- Swivel pin of the single front castor on a robotic mower. It must also drop 6 mm when the nose is lifted, to work a switch.
- Heights are above the ground, on the swivel axis.
- Two 608 bearings, 8 mm bore: 73 to 80 mm and 97 to 104 mm. Their inner rings are 12.1 mm across outside.
- The fork has an 8 mm bore from 56 to 70 mm and must never turn or pull off.
- A 12 mm plastic switch cam is screwed on top with an M3 screw, and stops the drop on the upper bearing.
- Loads: 30 N of weight at the wheel, 17 mm off the axis; 60 N of push at 28 mm height.
- Wet soil and grass.
- Quantity: 20,000 a year.

Bending is greatest under the lower bearing: 60 x 45 + 30 x 17 = 3,200 N mm. On an 8 mm pin that is about 65 MPa, comfortable for 304 stainless, which also stands the wet.

The shank is 7.96 mm, so it slides in the bearings as well as turning with them. It runs on to 110 mm, 6 mm above the upper bearing, and that length sets the drop.

A collar 11.4 mm across and 3 mm thick fills the space between fork and lower bearing. It carries the weight on the inner ring alone.

Below it the pin is knurled to 8.08 mm for a press fit over the fork's full 14 mm. The top is tapped M3, 9 mm deep.

A collar part-way along suits cold heading, which wastes no bar. Only the sliding shank is ground.

The part in CadQuery (millimetres):

```python
"""Castor stem."""

import cadquery as cq

TUB_Z = 73
BEARING, TOWER_TOP = (8, 22, 7), 104  # 608-2RS
CASTOR_DROP = 6  # its stem slides down this far when the nose leaves the ground
FORK_TOP = 70
FORK_BOSS_Z = 56


def turned(profile):
    """A profile (radius, z) revolved about the upright through the origin."""
    return cq.Workplane("XZ").polyline(profile).close().revolve(360, (0, 0), (0, 1))


CASTOR_CAM_Z = TOWER_TOP + CASTOR_DROP
STEM_R, STEM_TAP = BEARING[0] / 2 - 0.02, 9  # it slides in the bearings


def stem_profile():
    r = BEARING[0] / 2
    return [
        (0, FORK_BOSS_Z),
        (r - 0.5, FORK_BOSS_Z),
        (r + 0.04, FORK_BOSS_Z + 0.6),
        (r + 0.04, FORK_TOP),
        (5.7, FORK_TOP),
        (5.7, TUB_Z),
        (STEM_R, TUB_Z),
        (STEM_R, CASTOR_CAM_Z - 0.5),
        (r - 0.5, CASTOR_CAM_Z),
        (0, CASTOR_CAM_Z),
    ]


tapped, drilled = CASTOR_CAM_Z - STEM_TAP, CASTOR_CAM_Z - STEM_TAP - 2
stem = turned(stem_profile()).cut(
    turned([
        (0, CASTOR_CAM_Z),
        (1.5, CASTOR_CAM_Z),
        (1.5, tapped),
        (1.25, tapped),
        (1.25, drilled),
        (0, drilled - 0.75),
    ])
)  # M3, for the cam

result = stem
```
